- Keeps rain and dust out of a USB-C service socket on a drone's cargo controller.
- It sits in a recess 1 mm deep in a plastic wall. Datum: the socket's centre.
- Recess outline: 6.8 mm high from x = -7 to 7, then tapering to 2 mm high at x = 9.
- It must stay in place in flight without a catch, and come out by fingernail.
- Nothing may reach into the socket.
- -25 to 55 °C, sunlight, splashing water.
- Quantity: 300 a year.

With no catch allowed, the cover has to hold by its own squeeze, so it is rubber. EPDM stays elastic at -25 °C and stands sunlight.

The outline follows the recess but is 0.35 mm larger all round. Its 7.5 mm height is thus squeezed by 0.7 mm, about a tenth, which both grips and seals the edge.

The sheet is 1.5 mm thick. In a 1 mm recess it stands out by 0.5 mm, enough for a fingernail. Both faces are flat, so nothing enters the socket, and the piece can be laser-cut from sheet without a mould.

It has no tether and can be lost. I accept that for so cheap a piece. Holding force and splash protection still need a test.

The part in FreeCAD (millimetres):

```python
"""Port cover. The origin is at the middle of the controller case's lower edge, on the recess's floor: the socket's centre lies at
(PORT_X, PORT_Z) in the sketch, whose y points up the wall; z points out of the recess."""

from math import sin, tan

import FreeCAD as App
import Part
from FreeCAD import Vector

PORT_X = -19.5
PORT_Z = 12.5
COVER_T = 1.5
COVER_SQUEEZE = 0.35
PORT_RECESS_H = 6.8  # takes the 12.35 x 6.5 overmould of a USB Type-C plug


def outline(points):
    """A face through corners (u, v, radius)."""
    corners = []
    for before, here, after in zip(points[-1:] + points[:-1], points, points[1:] + points[:1]):
        p = Vector(here[0], here[1], 0)
        a = (Vector(before[0], before[1], 0) - p).normalize()
        b = (Vector(after[0], after[1], 0) - p).normalize()
        half, r = a.getAngle(b) / 2, here[2]
        corners.append([p + a * (r / tan(half)), p + (a + b).normalize() * (r / sin(half) - r), p + b * (r / tan(half))])
    edges = []
    for corner, following in zip(corners, corners[1:] + corners[:1]):
        edges.append(Part.Arc(*corner).toShape())
        edges.append(Part.LineSegment(corner[-1], following[0]).toShape())
    return Part.Face(Part.Wire(edges))


def cover_outline():
    h = PORT_RECESS_H / 2
    return outline([(PORT_X + x, PORT_Z + z, 0.5) for x, z in ((-7, -h), (7, -h), (9, -1), (9, 1), (7, h), (-7, h))])


profile = cover_outline().makeOffset2D(COVER_SQUEEZE)  # squeezed into its recess; it stands out far enough for a fingernail
cover = profile.extrude(Vector(0, 0, COVER_T))

result = cover
Part.show(result)
```
